On top of a toy quadcopter sits its only control, an on/off push button; 100,000 a year. A red lamp on the board below must glow through it while the toy charges.

All central, heights from the floor:
- Shell: hole 12.3 across, rim at 38.6, underside at 37.2. Below that, a round room 14 across, open to the posts under a roof that slopes from 37.4 at the room's edge to 35.5 beside them.
- Switch: plunger 3.5 across, top at 34.8. It clicks after 0.6 of travel at 3.5 N, and springs back. It must never be held down by the fit.
- Board: top face at 29.8. Four round posts, 3.2 across, come down to it from the shell, 14.2 from the centre on the diagonals. The board is screwed to them.

Somebody will lean on it with a 30 N hand or more; the switch shouldn't take everything. It may stand up to 2 mm proud of the rim. It goes in before the board.

Light has to pass and a hand has to be borne, so the material is polycarbonate, injection moulded. The crown is 12 mm across, 0.15 mm clear of the hole all round, and its shallow dome stands 1.6 mm proud. It is hollow, with walls of about 1.1 mm, so that the lamp shows.

A 13.6 mm flange keeps it in the shell. With the central 2.6 mm stem resting on the plunger, the flange is still 0.3 mm below the shell, so the fit never presses the switch.

Four arms, 1.4 mm wide, reach out to the posts. Each ends in a curved foot that follows its post with about 0.3 mm of play, which guides the button and keeps it from turning.

The feet stop 0.8 mm above the board. The switch clicks at 0.6 mm, and plunger and board give the last 0.2 mm under a hard press. Then the feet land where the board is screwed down and take the rest.

CAD program (CadQuery, mm):

```python
"""Button."""

import math
import cadquery as cq

ARM_ANGLES = (-45, -135, 135, 45)  # front left, front right, rear right, rear left
WALL = 1
DRAFT = 1
FINE_DRAFT = 0.6  # ribs, bosses and bores
BOSS_D = 3.2
BOARD_T = 0.8
BOARD_Z = 29
BOARD_TOP = BOARD_Z + BOARD_T
BOARD_SCREWS_AT = 14.2  # one on the line of each arm
SWITCH_H = 5
SWITCH_TRAVEL = 0.6
BUTTON_D = 12
BUTTON_TOP = 40.2
BUTTON_CROWN = 0.4
BUTTON_FLANGE_D, BUTTON_STEM_D, SKIRT_Z = 13.6, 2.6, 34.2
BEZEL_UNDER = 37.2
BUTTON_LIFT = 0.3  # free play under the shell, so that the button never holds the switch down
BUTTON_STROKE = SWITCH_TRAVEL + 0.2  # past the click, plunger and board give until its four feet land beside the board's screws
EAR_W, EAR_TOP, EAR_PLAY = 1.4, 35.2, 0.35
FLANGE_TOP = BEZEL_UNDER - BUTTON_LIFT
FLANGE_Z = FLANGE_TOP - WALL


def lean(height, angle=DRAFT):
    return abs(height) * math.tan(math.radians(angle))


def turned(*profile):
    """A solid of revolution about z from (radius, height) corners."""
    return cq.Workplane("XZ").polyline(profile).close().revolve(360, (0, 0, 0), (0, 1, 0))


def peg(d, tip, root):
    """A drafted round of diameter d at height tip, thicker toward height root."""
    return turned((0, tip), (d / 2, tip), (d / 2 + lean(root - tip), root), (0, root))


def button_hollow():
    """Under the button's crown, round its stem."""
    return peg(BUTTON_D - 2.2, BUTTON_TOP - BUTTON_CROWN - WALL, FLANGE_Z).union(
        peg(BUTTON_FLANGE_D - 2.2, FLANGE_Z, SKIRT_Z)
    )


def button_crown():
    edge = BUTTON_TOP - BUTTON_CROWN
    rim = BUTTON_D / 2 - 0.05
    half_angle = math.atan(BUTTON_CROWN / rim)
    radius = rim / math.sin(2 * half_angle)
    middle = (radius * math.sin(half_angle), BUTTON_TOP - radius * (1 - math.cos(half_angle)))
    return (
        cq.Workplane("XZ")
        .moveTo(0, BUTTON_TOP)
        .lineTo(0, SKIRT_Z)
        .lineTo(BUTTON_FLANGE_D / 2 + 0.05, SKIRT_Z)
        .lineTo(BUTTON_FLANGE_D / 2, FLANGE_TOP)
        .lineTo(BUTTON_D / 2, FLANGE_TOP)
        .lineTo(rim, edge)
        .threePointArc(middle, (0, BUTTON_TOP))
        .close()
        .revolve(360, (0, 0, 0), (0, 1, 0))
        .edges(cq.selectors.NearestToPointSelector((0, 0, edge)))
        .fillet(0.5)
    )


def button_ear():
    """An arm of the button, whose foot slides along a post of the shell and lands on the board beside its screw."""
    inner = BOSS_D / 2 + EAR_PLAY
    foot = (
        cq.Sketch()
        .push([(BOARD_SCREWS_AT, 0)])
        .circle(inner + WALL + 0.1)
        .circle(inner, mode="s")
        .reset()
        .push([(BOARD_SCREWS_AT - 0.5 + BOSS_D, 0)])
        .rect(2 * BOSS_D, 2 * BOSS_D, mode="s")
        .reset()
    )
    start, end = BUTTON_D / 2, BOARD_SCREWS_AT - inner - WALL / 2
    web = (
        cq.Workplane("XZ")
        .polyline([(start, SKIRT_Z), (end, SKIRT_Z), (end, EAR_TOP), (start + 1, FLANGE_TOP - 0.2), (start, FLANGE_TOP - 0.2)])
        .close()
        .extrude(EAR_W / 2, both=True)
    )
    skirt = cq.Workplane("XY", origin=(0, 0, SKIRT_Z))
    upper = skirt.placeSketch(foot).extrude(EAR_TOP - SKIRT_Z, taper=FINE_DRAFT)
    lower = skirt.placeSketch(foot).extrude(BOARD_TOP + BUTTON_STROKE - SKIRT_Z, taper=FINE_DRAFT)
    return web.union(upper).union(lower)


button = button_crown()
ear = button_ear()
for angle in ARM_ANGLES:
    button = button.union(ear.rotate((0, 0, 0), (0, 0, 1), angle))
button = button.cut(button_hollow())
button = button.union(peg(BUTTON_STEM_D, BOARD_TOP + SWITCH_H, BUTTON_TOP - 0.5))

result = button
```
